The 90 kg upper half of a turbine stator comes down on a hoist over the lower half. Thin band ends reach up to 60 mm past the joint and would collide if the half came down askew. Two guide dowels in the lower half must catch it first, then fix it sideways once it is closed.

The lower half has reamed 14 mm H7 holes, 27 mm deep from the joint face. The upper half has a 14 mm hole on one side and a slot of the same width on the other. Both are 72 mm deep, with mouths chamfered to 18 mm. The fitter can bring the half to within 5 mm by eye. Allow 500 N sideways at the tip from a swinging load. The joint is opened at overhauls after years in steam at 150 C.

To enter before the bands meet, the dowel stands 70 mm out of the joint, 10 mm more than they reach. Its nose narrows to 6 mm; in an 18 mm mouth it catches a half that is (18 − 6) / 2 = 6 mm off.

Only the first 12 mm above the joint fit closely, at 13.9 mm in a 14 mm hole. From there a slow taper runs to 13.2 mm at a height of 40 mm, and the nose follows. A close fit over the full length could wedge if the half came down tilted.

The foot is 25 mm long and 14.03 mm in diameter, pressed into the reamed hole. It has a lead-in 2 mm long, and 2 mm stay free below it.

At the joint, 500 N × 70 mm bends the land with 35,000 / (π × 13.9³ / 32) ≈ 133 MPa, which tempered stainless 420 carries easily without rusting fast in the hole. It is turned on a centre, then foot and land are ground.

The model, in CadQuery:

```python
"""Dowel. The origin lies in the joint face."""

import cadquery as cq

DOWEL_D = 14
DOWEL_SUNK = 25
DOWEL_PROUD = 70
DOWEL_GRIP = 0.03
DOWEL_PLAY = 0.1
DOWEL_LAND, DOWEL_GUIDE, DOWEL_GUIDE_D, DOWEL_TIP_D = 12, 40, 13.2, 6  # over the joint: a close land, a slow taper that cannot wedge, a nose
DOWEL_CHAMFER = 0.5
DOWEL_LEAD = 2

foot, land = (DOWEL_D + DOWEL_GRIP) / 2, (DOWEL_D - DOWEL_PLAY) / 2
result = (
    cq.Workplane("XZ")
    .polyline([
        (0, -DOWEL_SUNK),
        (foot - DOWEL_CHAMFER, -DOWEL_SUNK),
        (foot, DOWEL_LEAD - DOWEL_SUNK),
        (foot, 0),
        (land, 0),
        (land, DOWEL_LAND),
        (DOWEL_GUIDE_D / 2, DOWEL_GUIDE),
        (DOWEL_TIP_D / 2, DOWEL_PROUD),
        (0, DOWEL_PROUD),
    ])
    .close()
    .revolve(360, (0, 0, 0), (0, 1, 0))
)
```
